The palm of a prosthetic hand needs a cover over its works, against which held things are pressed with up to 140 N. It is knocked daily and comes off for repairs. Yearly need: 300.

Datum: wrist face on the wrist axis; x to the fingers, y to the little finger, z to the back of the hand.

- Chassis: underside at z -9, M2 threads at x 42 and 60, y 0.
- Thumb mount below it: x 5 to 35, y -14 to 9, down to z -20.2. Two M8 ball plungers, at x 12.5 and 27, z -15, stick out of it to y 17.1.
- Back cover: meets this one flush at z -7. The hand is 48 mm wide at the wrist and 72 mm at x 52.
- Knuckle fairing: a wavy joint, x 63.5 to 67.5.
- Thumb's rubber root: x 3 to 45, y -41 to 1, z -30 to -2.5; its 0.9 mm flange tucks inside.
- Closed thumb: up to 19.4 mm wide in its loose rubber sleeve, from a pivot at (17, -29, -18) forward, leaning 15 degrees outward, and reaching 18 mm inward of the pivot.
- Rubber pad, oval, 37 x 21 mm, at x 43 on the heel, facing 35 degrees below the +y direction.

A thin shell with a hollow for the thumb, a cut-out for its root and posts inside would need a mould with several slides. For 300 a year I have it sintered in PA12, smoothed and painted.

The skin is 1.5 mm thick and clears the thumb mount, but at full thickness not surely the plunger at x 12.5: less than 0.1 mm would be left at that one's lower edge, and sintering strays by some 0.3 mm. So the skin has a pocket on its inside, 0.5 mm deep, at x 8 to 16 and y 14 to 19, which gives the plunger some 0.5 mm of room and leaves 1 mm of skin. Two posts, 6.4 mm in diameter, rise to the chassis at the M2 threads and carry the shell there. Each screw head bears 4 mm below the chassis, at the bottom of a 4.2 mm well, so it lies below the surface.

The hollow beside the index finger is 20 mm wide, which leaves the sleeved thumb 0.3 mm on each side. Its wall carries on above the joint with the back cover, so the works stay closed there.

A raised rim, 0.9 mm high, surrounds the pad's place with 0.2 mm of room. It locates the pad for bonding and guards its edge. The joints with cover and fairing have gaps of 0.2 mm. How the skin takes 140 N between the posts and at the pocket is to be tested.

The part in FreeCAD (millimetres):

```python
"""Palm shell."""

import math
import FreeCAD as App
import Part
from FreeCAD import Vector

SWING_AT = (17, -7, -15)
SWING_START = 8
THUMB_PIVOT_R = 22
THUMB_PIVOT, THUMB_RANGE = (-4, 3.5), (15, 49)
FLOOR = -9
PALM_SCREWS = [(42, 0), (60, 0)]
HAND_ROWS = [(0.2, -24, 24, -24, 24, (2, 2), 0), (14, -28.5, 28.5, -25, 24, (2.25, 2.2), 0.5), (32, -33, 33, -24, 24, (2.6, 2.5), 1.5),
             (52, -36, 36, -19, 22.5, (3.1, 2.8), 2), (75, -36, 36, -15, 19.5, (3.6, 3.1), 2)]
HAND_END, SKIN, SEAM, SPLIT_Z = 7, 1.5, 0.2, -7
COVER_EDGE = [(66, -40), (66, -25), (67.5, -17), (66.5, -8), (67.5, 0), (66, 8), (66.5, 17), (63.5, 25), (63.5, 40)]
PAD_ANGLE = 35
PAD_AT = (43, 0)
PAD_SIZE = (18.5, 10.5)
PAD_BASE = 0.9
PAD_BEZEL = 1.8
GAITER_CORNERS = [(14.5, -10.5, 11.5), (20, -26, 11.5), (28, -29.5, 11.5), (33.5, -17, 11.5), (26.5, -10.5, 11.5)]  # x, y, radius
GAITER_HEIGHTS = (-30, -2.5)
GAITER_EDGE = 11
THUMB_BED, THUMB_BED_FROM = (-10, 10, -14.9, 14, 6.5), -13
END = App.Placement(Vector(), App.Rotation(Vector(1, 1, 1), 120))  # X, Y and Z become Y, Z and X


def belt(*wheels):
    """The face inside a line that runs anticlockwise round circles (x, y, r)."""
    wheels = [(Vector(x, y, 0), r) for x, y, r in wheels]
    runs = []
    for (a, ra), (b, rb) in zip(wheels, wheels[1:] + wheels[:1]):
        way = b - a
        heading = math.atan2(way.y, way.x) + math.asin((ra - rb) / way.Length)
        out = Vector(math.sin(heading), -math.cos(heading), 0)
        runs.append((a + out * ra, b + out * rb, out, b, rb))
    edges = []
    for (p, q, out, centre, r), (following, _, out_next, _, _) in zip(runs, runs[1:] + runs[:1]):
        edges.append(Part.LineSegment(p, q).toShape())
        middle = centre + (out + out_next).normalize() * r
        edges.append(Part.Arc(q, middle, following).toShape())
    return Part.Face(Part.Wire(edges))


def oblong(x0, x1, y0, y1, r):
    return belt((x0 + r, y0 + r, r), (x1 - r, y0 + r, r), (x1 - r, y1 - r, r), (x0 + r, y1 - r, r))


def oval(at, half):
    return Part.Face(Part.Wire([Part.Ellipse(Vector(*at, 0), *half).toShape()]))


def prism(face, start, end):
    """A sketch in XY, extruded from the height start to the height end."""
    return face.translated(Vector(0, 0, start)).extrude(Vector(0, 0, end - start))


def block(x0, x1, y0, y1, z0, z1):
    return Part.makeBox(x1 - x0, y1 - y0, z1 - z0, Vector(x0, y0, z0))


def spline(points, start, end):
    """A cubic curve through points at even parameters, with the derivatives start and end at its ends."""
    last = len(points) - 1
    rows = [(points[0] + start * (1 / 3), 0)]
    for k in range(1, last):
        a, c = 1 / 4 if k == 1 else 1 / 6, 1 / 4 if k == last - 1 else 1 / 6
        d, m = rows[-1]
        pivot = 1 - a - c - a * m
        rows.append(((points[k] - d * a) * (1 / pivot), c / pivot))
    poles = [points[-1], points[-1] - end * (1 / 3)]
    for d, m in reversed(rows):
        poles.append(d - poles[-1] * m)
    poles.append(points[0])
    poles.reverse()
    curve = Part.BSplineCurve()
    curve.buildFromPolesMultsKnots(poles, [4] + [1] * (last - 1) + [4], [float(k) for k in range(last + 1)], False, 3)
    return curve.toShape()


def section(x, y0, y1, z0, z1, n, mid):
    """The outline across X at x: y0 to y1 wide at height mid, z0 to z1 high. n: 2 an ellipse, 3 full, 6 nearly square; (above, below)."""
    y, half, edges = (y0 + y1) / 2, (y1 - y0) / 2, []
    for high, power in zip((z1 - mid, z0 - mid), n):
        turns = [k * math.pi / 400 for k in range(401)]
        rise = [abs(math.sin(t)) ** (2 / power) if 0 < k < 400 else 0 for k, t in enumerate(turns)]
        fine = [Vector(x, y + half * math.copysign(abs(math.cos(t)) ** (2 / power), math.cos(t)), mid + high * r) for t, r in zip(turns, rise)]
        run = [0]
        for a, b in zip(fine, fine[1:]):
            run.append(run[-1] + (b - a).Length)
        points = [fine[0]]
        for k in range(1, 12):
            s = run[-1] * k / 12
            i = sum(r <= s for r in run) - 1
            points.append(fine[i] + (fine[i + 1] - fine[i]) * ((s - run[i]) / (run[i + 1] - run[i])))
        points.append(fine[-1])
        way = Vector(0, 0, math.copysign(run[-1] / 12, high))
        edges.append(spline(points, way, way * -1))
    return Part.Wire(edges)


def rounded(s, depth):
    """Rows that close the end s over depth, flat with an edge of that radius."""
    x, y0, y1, z0, z1, n, mid = s
    out = []
    for f in (0.12, 0.2, 0.3, 0.4, 0.5, 0.6, 0.7, 0.8, 0.87, 0.93, 0.97, 0.99, 1):
        edge = abs(depth) * (1 - f)
        out.append((x + depth * (1 - math.sqrt(1 - f * f)), y0 + edge, y1 - edge, z0 + edge, z1 - edge, n, mid))
    return out


def even(rows):
    """Rows at even steps, on curves that pass through the given ones and never overshoot them: a loft through uneven sections bulges."""
    flat = [(*r[:5], *r[5], r[6]) for r in rows]
    steps = [math.hypot(b[0] - a[0], max(abs(v - u) for u, v in zip(a[1:5], b[1:5]))) for a, b in zip(flat, flat[1:])]
    rates = [[(v - u) / h for u, v in zip(a, b)] for a, b, h in zip(flat, flat[1:], steps)]
    slopes = [rates[0], *([2 * p * q / (p + q) if p * q > 0 else 0 for p, q in zip(a, b)] for a, b in zip(rates, rates[1:])), rates[-1]]
    out, count = [], min(max(round(sum(steps) / 15), 20), 40)
    for i in range(count):
        s, k = i * sum(steps) / (count - 1), 0
        while k < len(steps) - 1 and s > steps[k]:
            s, k = s - steps[k], k + 1
        t, h = s / steps[k], steps[k]
        r = [(1 + 2 * t) * (1 - t) ** 2 * a + t * (1 - t) ** 2 * h * p + t * t * (3 - 2 * t) * b + t * t * (t - 1) * h * q for a, b, p, q in zip(flat[k], flat[k + 1], slopes[k], slopes[k + 1])]
        out.append((*r[:5], (r[5], r[6]), r[7]))
    return out


def laid(rows, wall, end, past):
    if wall:
        slope = lambda k, i: (rows[min(k + 1, len(rows) - 1)][i] - rows[max(k - 1, 0)][i]) / (rows[min(k + 1, len(rows) - 1)][0] - rows[max(k - 1, 0)][0])
        rows = [(r[0], *(r[i] + wall * math.hypot(1, slope(k, i)) * (1 if i % 2 else -1) for i in range(1, 5)), *r[5:]) for k, r in enumerate(rows)]
        rows[0] = (rows[0][0] - past, *rows[0][1:])
    tip = (rows[-1][0] - wall, *rows[-1][1:])
    return even(rows[:-1] + rounded(tip, -max(end - wall, 1))[::-1])


def body(rows, wall, end, past=1.0):
    """A smooth solid along X through rows (x, y0, y1, z0, z1, n, mid).
    end: the edge radius that closes the last x; the first is cut square and left open.
    With wall: the room inside, which runs past the open end."""
    return Part.makeLoft([section(*r) for r in laid(rows, wall, end, past)], True, False, False, 8)


def turn_x(angle):
    return App.Placement(Vector(), App.Rotation(Vector(1, 0, 0), angle))


def hinged(at, angle=0):
    return App.Placement(Vector(at[0], 0, at[1]), App.Rotation(Vector(0, 1, 0), angle))


SWING = App.Placement(Vector(*SWING_AT), App.Rotation(Vector(1, 0, 0), 90 + SWING_START))
HALF_TURN = App.Placement(Vector(), App.Rotation(Vector(0, 0, 1), 180))
THUMB_SHUT = SWING * hinged((0, THUMB_PIVOT_R), -THUMB_RANGE[0]) * HALF_TURN * hinged(THUMB_PIVOT).inverse()


def hand_body(depth=0.0):
    """The outside of the palm, or the surface that lies so deep under it."""
    return body(HAND_ROWS, depth, HAND_END)


def gaiter_body():
    """The bulb round the thumb's root."""
    bulb = prism(belt(*GAITER_CORNERS), *GAITER_HEIGHTS)
    return bulb.makeFillet(GAITER_EDGE, [e for e in bulb.Edges if e.BoundBox.ZLength < 0.1])


def thumb_bed(more=0.0):
    """The hollow in the palm in which the thumb lies beside the index finger."""
    y0, y1, z0, z1, r = THUMB_BED
    bed = prism(oblong(y0 - more, y1 + more, z0 - more, z1 + more, r + more), -80, THUMB_BED_FROM)
    return bed.transformed((THUMB_SHUT * END).toMatrix())


def palm_body(depth=0.0):
    return hand_body(depth).cut(thumb_bed(depth))


def knuckle_zone(back=0.0):
    """All that lies in front of the cover's wavy edge."""
    edge = [Vector(x - back, y, -30) for x, y in COVER_EDGE]
    corners = [edge[-1], Vector(95, 40, -30), Vector(95, -40, -30), edge[0]]
    wave = Part.BSplineCurve()
    wave.interpolate(edge)
    sides = [Part.LineSegment(a, b).toShape() for a, b in zip(corners, corners[1:])]
    return Part.Face(Part.Wire([wave.toShape(), *sides])).extrude(Vector(0, 0, 60))


def screw_well(at, seat):
    """Clearance hole and counterbore for an M2 cap screw whose head bears at the height seat."""
    hole = Part.makeCylinder(2.3 / 2, 12 + 1, Vector(*at, seat - 1))
    return hole.fuse(Part.makeCylinder(4.2 / 2, 14, Vector(*at, seat - 14)))


PALM_SEAT = FLOOR - 4
PLUNGER_POCKET, POCKET_DEPTH = (8, 16, 14, 19, -30, -10), 0.5  # room for the thumb mount's rear plunger
PAD_FRAME = turn_x(-90 - PAD_ANGLE)  # Z points out of the heel of the hand

inner, outer = (prism(oval(PAD_AT, [half + more for half in PAD_SIZE]), 16, 44) for more in (SEAM, PAD_BEZEL))
bezel = outer.cut(inner).transformed(PAD_FRAME.toMatrix()).common(hand_body(-PAD_BASE))  # the bezel round the ribbed pad

shell = palm_body().fuse(bezel).removeSplitter()
shell = shell.cut(gaiter_body())
room = palm_body(SKIN)
for x, y in PALM_SCREWS:
    room = room.cut(Part.makeCylinder(6.4 / 2, 30 + FLOOR, Vector(x, y, -30)))
shell = shell.cut(room)
shell = shell.cut(block(*PLUNGER_POCKET).common(hand_body(SKIN - POCKET_DEPTH)))
shell = shell.cut(block(-2, 90, -45, 45, SPLIT_Z - SEAM, 40).cut(hand_body(SKIN + SEAM)))
shell = shell.cut(knuckle_zone(SEAM))
for at in PALM_SCREWS:
    shell = shell.cut(screw_well(at, PALM_SEAT))

result = shell.removeSplitter()
Part.show(result)
```
